This is the moving plate of a spring-applied motor brake. Without current, three springs push it against a friction disc with 100 N together. With current, a magnet pulls it back 0.3 mm, or up to 0.7 mm when the linings are worn.

The magnet's poles are rings, 35.8 to 45 mm and 69 to 89.5 mm in diameter. On a 79 mm circle round the motor axis are:
- the push springs, 6.5 mm across, at 30, 150 and 270°
- guide pins, 5 mm, at 0, 120 and 240°
- other springs, 7.5 mm across, which must pass the plate freely, at 90, 210 and 330°.

The lining rubs on the far face between 48 and 68 mm diameter and turns the plate with 1.0 N m; the pins hold it. A spinning hub, 27.2 mm across, reaches into the middle. The pins end 15 mm from the pole face, and the parts behind the plate need 10 mm of that.

Yearly need: 12,000. Expect oil mist.

The plate has to carry the magnet's field, slide on three pins and give the lining a flat face. Mild steel S235 is magnetic and cheap to blank. Both faces are ground after blanking, because the working gap is only 0.3 mm.

The outside is 89.5 mm, as wide as the outer pole. The 32 mm bore still covers the whole inner pole and clears the hub by over 2 mm. At 4 mm thick, the field's path at the edge of the inner pole is π × 45 × 4 = 565 mm², close to that pole's own 584 mm². The stack then takes 0.3 + 4 + 10 = 14.3 mm of the pins' 15 mm.

Pins and passing springs get notches open to the rim. A closed 9 mm hole for a spring would leave a rim of 0.75 mm, too thin to blank. The pin notches are 5.4 mm wide, so the plate slides freely. Each pin takes 1.0 / (3 × 0.0395) = 8.4 N. All notches end at least 1 mm outside the lining.

CAD program (build123d, mm):

```python
"""Armature."""

from build123d import *

MAGNET_D = 89.5
BRAKE_PCD = 79
STUD_ANGLE = 90
GUIDE_ANGLE = 0
HELPER_D = 7.5
GUIDE_D = 5
BRAKE_PLATE_T = 4
BRAKE_BORE = 32
NOTCHES = ((STUD_ANGLE, HELPER_D + 1.5), (GUIDE_ANGLE, GUIDE_D + 0.4))

with BuildPart() as plate:
    with BuildSketch():
        Circle(MAGNET_D / 2)
        Circle(BRAKE_BORE / 2, mode=Mode.SUBTRACT)
        for angle, width in NOTCHES:
            with PolarLocations(MAGNET_D / 2, 3, angle):
                SlotCenterToCenter(MAGNET_D - BRAKE_PCD, width, mode=Mode.SUBTRACT)
    extrude(amount=BRAKE_PLATE_T)

result = plate.part
```
